- Holds the prism and the sensor board of an optical read head on either side of a rotating glass code circle.
- Datum: the circle's axis, and the metal seat at z = 0; y is radial.
- Seat: M2 threads at x ±10, y 41.5; reamed 2 mm holes at x ±10, y 33, at least 3 mm deep.
- Glass: R 39.5, from z 7 to 10. It must never be touched.
- Hub of the glass: on half of the carriers its flange, R 27, turns beside the body from z 3.5 to 7.
- Prism: 10 wide, 10.4 long at its upper face, 4.2 high. That face lies at z 6, centred on y 34. Light enters at R 31 and leaves at R 37.
- Board: 1.2 thick, underside at z 14, with 2.2 mm holes over the M2 threads.
- No load but the screws; −20 to +50 °C, dry.
- 8,000 a year.

Prism and sensor must keep their places relative to the axis, so one piece carries both. At 8,000 a year a two-part mould pays, and it forms every feature in one shot. PBT with 30 % glass is stiff and takes up little water, so it keeps its size.

The body is 6 mm high and stays 1 mm below the glass. Its inner end clears the hub's flange by nearly 0.5 mm. A trough with a 1.8 mm floor takes the prism. Two posts rise outside the glass, clear of its edge by about 0.8 mm, and carry the board at 14 mm. One long screw through each post clamps board and carrier together. The posts set only the board's height: sideways it has 0.1 mm of play each way on the screws, until they clamp it.

Two pegs press into the 2 mm holes and set the position, so the screws needn't. Each has a core of 1.9 mm and three rounded ribs, just under 0.3 mm wide, that reach out to 2.08 mm and crush as they go in. The gap of 0.05 mm round the core takes what they displace. A solid peg of 2.08 mm would be too tight: in this plastic it yields at about 0.02 mm of oversize, and it would have 0.08 mm. The edge of the hole would shave it, and the chips could hold the carrier off its seat. Pockets beside and behind the trough keep most walls between 1 and 2 mm, which limits sink and warping. The outside has 1° of draft.

CAD program (CadQuery, mm):

```python
"""Head carrier. The axis is at the origin and the seat at z = 0. The light crosses clear glass, is folded outward by the prism in the trough, and comes back through the code alone. Two pegs locate it."""

import math
import cadquery as cq

PRESS = 0.04  # of press fits
TRACK_R, LAMP_R = 37, 31  # the code track is 3 wide; the lamp shines through the clear glass inside it
CARRIER_H = 6
POST_H = 14
POST_X = 10
POST_Y = 41.5
PEG_Y = 33
PEG_D = 2
PEG_L = 2
PEG_CORE_D = 1.9  # it clears the hole
PEG_RIB_W = 0.3  # of the three ribs on each peg, which crush in the hole


def tan(degrees):
    return math.tan(math.radians(degrees))


def polar(r, angle):
    return r * math.cos(math.radians(angle)), r * math.sin(math.radians(angle))


def level(z, way=1):
    """A horizontal plane that looks up, or down (its y is then -y)."""
    return cq.Plane((0, 0, z), (1, 0, 0), (0, 0, way))


def grown(box, more):
    x0, y0, x1, y1 = box
    return x0 - more, y0 - more, x1 + more, y1 + more


def posts(plane, places, d, depth, taper):
    """Round bosses or cores whose tips, d across, lie in the plane, and which widen behind it."""
    base = cq.Vector(0, 0, -depth)
    if taper:
        post = cq.Solid.makeCone(d / 2 + depth * tan(taper), d / 2, depth, base)
    else:
        post = cq.Solid.makeCylinder(d / 2, depth, base)
    return cq.Workplane(plane).pushPoints(places).eachpoint(lambda loc: post.moved(loc), True)


def flipped(places):
    return [(x, -y) for x, y in places]


HEAD_POSTS, HEAD_PEGS = ([(sx * POST_X, y) for sx in (1, -1)] for y in (POST_Y, PEG_Y))
FOLD_R, FOLD_W, FOLD_H = (TRACK_R + LAMP_R) / 2, 10, 4.2
FOLD_L = TRACK_R - LAMP_R + FOLD_H + 0.2
PEG_RIBS = [(x + dx, y + dy) for x, y in HEAD_PEGS for dx, dy in (polar(PEG_D / 2 + PRESS - PEG_RIB_W / 2, angle) for angle in (90, 210, 330))]

trough = (-FOLD_W / 2, -FOLD_R - FOLD_L / 2, FOLD_W / 2, -FOLD_R + FOLD_L / 2)
y0, y1 = LAMP_R - 3.6, POST_Y + 2.8
outline = cq.Sketch().rect(2 * 13.5, y1 - y0).vertices("<Y").fillet(2).reset().vertices(">Y").fillet(2.5).reset()
carrier = (
    cq.Workplane("XY", origin=(0, (y0 + y1) / 2, 0))
    .placeSketch(outline)
    .extrude(CARRIER_H, taper=1)
    .union(posts(level(POST_H), HEAD_POSTS, 4.6, POST_H - CARRIER_H + 1, 1))
    .union(posts(level(-PEG_L + 0.4, -1), flipped(HEAD_PEGS), PEG_CORE_D, PEG_L, 0))
    .union(posts(level(-PEG_L, -1), flipped(HEAD_PEGS), PEG_CORE_D - 0.8, 0.4, 45))
    .union(posts(level(-PEG_L + 0.5, -1), flipped(PEG_RIBS), PEG_RIB_W, PEG_L, 0))
    .union(posts(level(-PEG_L + 0.4, -1), flipped(PEG_RIBS), PEG_RIB_W - 0.2, 0.1, 45))  # these tips lead the ribs into the hole
)
for x0, y0, x1, y1 in (grown(trough, 0.2), (-6, -POST_Y - 1.2, 6, -POST_Y + 0.5), *((side * 6.9, -FOLD_R - 3.5, side * 11.8, -LAMP_R + 1.8) for side in (1, -1))):
    pocket = cq.Sketch().rect(abs(x1 - x0), y1 - y0).vertices().fillet(0.3).reset()
    carrier = carrier.cut(
        cq.Workplane(level(CARRIER_H + 1, -1))
        .center((x0 + x1) / 2, (y0 + y1) / 2)
        .placeSketch(pocket)
        .extrude(FOLD_H + 1, taper=1)
    )
carrier = carrier.cut(posts(level(POST_H + 1), HEAD_POSTS, 2.2, POST_H + 2, 0.5))

result = carrier
```
